- Spacer housing between a gearbox and a bearing block, round the shaft coupling.
- z = 0: gearbox flange, 180 square, with a pilot of 159.94 x 8 and four M12 screws on a 215 circle at 45°.
- z = 79: bearing block, 190 square with corners on a 246 circle. A round flange of 159.94 stands 14 out of it. M10 threads lie at (±80, ±50) and (±50, ±80). A radial slot for a 6 mm dowel lies on a 180 circle at 72°.
- Inside: a coupling of 100 diameter, z = 23 to 53, which fitters want to see from the 180° side.
- Load: 228 Nm, three times that in an emergency stop, plus 85 kg overhanging with its centre 340 mm behind z = 0. No thrust.
- Dusty hall; 200 a year.

Both neighbours register on 160, so one straight bore of that size lines up gearbox and bearing block. It is cut right through in one chucking, which keeps the two ends coaxial. The block is C45, turned from a ring to 246 and then milled to 190 square, flush with its neighbour. Paint protects it.

Eight M10 screws hold it to the bearing block. The gearbox flange covers them, so their heads sink 15 mm. Three times 228 Nm puts 684 / (8 x 0.094) = 0.9 kN across each screw, which friction holds.

The gearbox's four M12 threads are 24 deep and sit in the corners, the only place with metal enough on a 215 circle. A dowel pressed into the front face clocks the block. A threaded M16 x 1.5 hole at z = 36 shows the coupling and takes a plug.

The part in FreeCAD (millimetres):

```python
"""Coupling block."""

import math
import FreeCAD as App
import Part
from FreeCAD import Vector

EDGE = 0.5  # chamfer on turned edges and at the mouths of tapped and reamed holes
LEAD_IN = 1  # chamfer on spigots, seats and shaft ends
DRILL_POINT = 140
SIDE = 180

COUPLING_BLOCK_L = 79
M12 = (12, 1.75)
M16_FINE = (16, 1.5)
DOWEL = (6, 16)  # ISO 2338: diameter, length
DOWEL_HOLE = dict(d=DOWEL[0], depth=DOWEL[1] / 2 + 0.5, reamed=True)
GEARBOX_PILOT = 160
GEARBOX_CIRCLE = 215
BLOCK_W, BLOCK_CORNERS = 190, 246
BLOCK_SCREWS = [(sx * u, sy * v) for u, v in ((80, 50), (50, 80)) for sx in (1, -1) for sy in (1, -1)]
BLOCK_DOWEL_CIRCLE = 180
BLOCK_DOWEL_ANGLE = 72
BLOCK_HOLE = dict(d=11, depth=COUPLING_BLOCK_L, through=True, head=17.5, head_depth=15)
GEARBOX_THREAD = dict(d=M12[0], depth=24, pitch=M12[1])
COUPLING_PORT_AT = 36
COUPLING_PORT = dict(d=M16_FINE[0], depth=(BLOCK_W - GEARBOX_PILOT) / 2 + 1, pitch=M16_FINE[1], through=True)  # a sight hole to the coupling


def revolved(corners):
    """A solid turned about Z from its corners (r, z)."""
    points = [Vector(r, 0, z) for r, z in corners]
    face = Part.Face(Part.makePolygon(points + points[:1]))
    return face.revolve(Vector(0, 0, 0), Vector(0, 0, 1), 360)


def drilled_depth(depth, pitch, reamed):
    """How far the drill's full diameter goes: past a blind thread or reamed hole, for the tool's lead."""
    return depth + 2 * pitch + reamed


def drill_size(d, pitch, reamed):
    """The nearest stock drill, in steps of 0.05."""
    return round(20 * (d - pitch - 0.2 * reamed + 0.05 * (pitch == 1.25) - 0.05 * (pitch == 1.75))) / 20


def point_length(d):
    return d / 2 / math.tan(math.radians(DRILL_POINT / 2))


def drilled(places, d, depth, pitch=0, through=False, reamed=False, head=0, head_depth=0):
    """Drilled, reamed or tapped holes with their counterbores, going down from each place."""
    r, mouth = d / 2, EDGE * bool(pitch or reamed)
    corners = [(0, 0)]
    if head:
        corners += [(head / 2, 0), (head / 2, -head_depth)]
    if mouth:
        corners.append((r + mouth, -head_depth))
    corners += [(r, -head_depth - mouth), (r, -depth)]
    if through:
        corners.append((0, -depth))
    else:
        core, bottom = drill_size(d, pitch, reamed) / 2, -drilled_depth(depth, pitch, reamed)
        corners += [(core, -depth), (core, bottom), (0, bottom - point_length(2 * core))]
    hole = revolved(corners)
    return [hole.transformed(place.toMatrix()) for place in places]


def polar(circle, count, first=0):
    return [on_circle(circle, first + 360 * k / count) for k in range(count)]


def on_circle(circle, angle):
    return circle / 2 * math.cos(math.radians(angle)), circle / 2 * math.sin(math.radians(angle))


def on_front(z, *points):
    """Places on a face that looks toward the bearing block, along +z."""
    return [App.Placement(Vector(x, y, z), App.Rotation()) for x, y in points]


def on_rear(z, *points):
    """Places on a face that looks toward the gearbox, along -z."""
    return [App.Placement(Vector(x, y, z), App.Rotation(Vector(1, 0, 0), 180)) for x, y in points]


def radial(z, angle, r):
    """A place that looks outward at this angle, r from the centre line."""
    turn = App.Placement(Vector(0, 0, 0), App.Rotation(Vector(0, 0, 1), angle))
    return turn * App.Placement(Vector(r, 0, z), App.Rotation(Vector(0, 1, 0), 90))


GEARBOX_SCREWS = polar(GEARBOX_CIRCLE, 4, 45)
BLOCK_DOWEL_AT = on_circle(BLOCK_DOWEL_CIRCLE, BLOCK_DOWEL_ANGLE)

outside, inside = BLOCK_CORNERS / 2, GEARBOX_PILOT / 2
block = revolved([
    (outside - EDGE, 0),
    (outside, EDGE),
    (outside, COUPLING_BLOCK_L - EDGE),
    (outside - EDGE, COUPLING_BLOCK_L),
    (inside + LEAD_IN, COUPLING_BLOCK_L),
    (inside, COUPLING_BLOCK_L - LEAD_IN),
    (inside, LEAD_IN),
    (inside + LEAD_IN, 0),
])
block = block.common(Part.makeBox(BLOCK_W, BLOCK_W, 3 * COUPLING_BLOCK_L,
                                  Vector(-BLOCK_W / 2, -BLOCK_W / 2, -COUPLING_BLOCK_L)))

holes = drilled(on_rear(0, *GEARBOX_SCREWS), **GEARBOX_THREAD)
holes += drilled(on_rear(0, *BLOCK_SCREWS), **BLOCK_HOLE)
holes += drilled(on_front(COUPLING_BLOCK_L, BLOCK_DOWEL_AT), **DOWEL_HOLE)
holes += drilled([radial(COUPLING_PORT_AT, SIDE, BLOCK_W / 2)], **COUPLING_PORT)
for hole in holes:
    block = block.cut(hole)

result = block.removeSplitter()
Part.show(result)
```
